Please design the way that guides the foot of the pull chamber's lift shaft along the column. Without it the piston rod would be bent.

The column's flat face is 150 mm behind the shaft's axis, and the way is fixed to it. It may take up the 50 mm in front of that face. A shoe on the shaft's foot must grip it from both sides, so that it holds against push, pull and twist; the shoe will be made to suit. Its jaws are 19 mm thick with 5 mm liners, and need 2 mm of air to the column.

The liners are 80 mm long. From the seated position the shoe rises 800 mm, and it may sink 20 mm.

With valve and cover hung on the chamber, the shaft's foot presses with about 16 kN, an estimate still to be tested. The swing motor adds 800 N m about the shaft at a stall. The way is greased and stands in the hall's air. Quantity: 300 a year.

The shoe has to be held in every direction across its travel, so the way is a T. I mill it from flat bar of S355, which can be welded to the column.

The head is 200 mm wide and 18 mm thick, on a web of 144 mm. That leaves a lip of 28 mm on each side for the jaws. The web is 26 mm deep: 5 for the liner, 19 for the jaw and 2 of air.

The jaws pass 2 mm from the column and 2 mm from the web, so a fillet of more than 4 mm leg along the web's foot would foul them. The web's two long edges on the column therefore have a chamfer of 8 mm at 45°, and the weld must fill this no further than flush with the web's sides.

The width keeps the twist small. The jaws bear about 174 mm apart, so 800 N m becomes 4.6 kN. Even if one lip took this and the whole 16 kN, it would see 20,600 × 15 / (80 × 18² / 6) = 72 MPa at its root.

The length is 915 mm: 80 for the liners, 820 for the travel and 15 to spare at the top. The liners thus never run off an end.

The model, in build123d:

```python
"""Chamber way. 16 kN from the shaft's foot, with valve and cover on the chamber."""

from build123d import *

def oblong(us, vs, radius=0):
    return [(us[0], vs[0], radius), (us[1], vs[0], radius), (us[1], vs[1], radius), (us[0], vs[1], radius)]


def both(half, middle=0):
    return (middle - half, middle + half)


SHAFT_OFF = 150
LIFT_WAY_W, LIFT_WAY_WEB, LIFT_WAY_Y = 200, 144, (106, 124)  # a T on the column, behind the shaft
LIFT_WAY_BEVEL = 8  # takes the weld to the column, flush with the web's sides, so that the jaws pass
CHAMBER_WAY_Z = (5595, 6510)


def outline(corners, plane=Plane.XY):
    """A sketch through corners (u, v), or (u, v, radius) where they are rounded."""
    with BuildSketch(plane) as sketch:
        Polygon(*[corner[:2] for corner in corners], align=None)
        for u, v, *radius in corners:
            if radius and radius[0]:
                fillet(sketch.vertices().sort_by_distance((u, v, 0))[0], radius[0])
    return sketch.sketch


def block(xs, ys, zs, radius=0, mode=Mode.ADD):
    """A pad or pocket between limits, its upright edges rounded."""
    extrude(outline(oblong(xs, ys, radius), Plane.XY.offset(zs[0])), zs[1] - zs[0], mode=mode)


def lift_way(foot, top):
    """Greased. It takes the side load from the shaft's shoe, so that the piston rod only pushes."""
    with BuildPart() as piece:
        block(both(LIFT_WAY_W / 2), LIFT_WAY_Y, (0, top - foot))
        block(both(LIFT_WAY_WEB / 2), (LIFT_WAY_Y[1], SHAFT_OFF), (0, top - foot))
        chamfer(piece.edges().filter_by(Axis.Z).group_by(Axis.Y)[-1], LIFT_WAY_BEVEL)
    return piece.part


result = lift_way(*CHAMBER_WAY_Z)
```
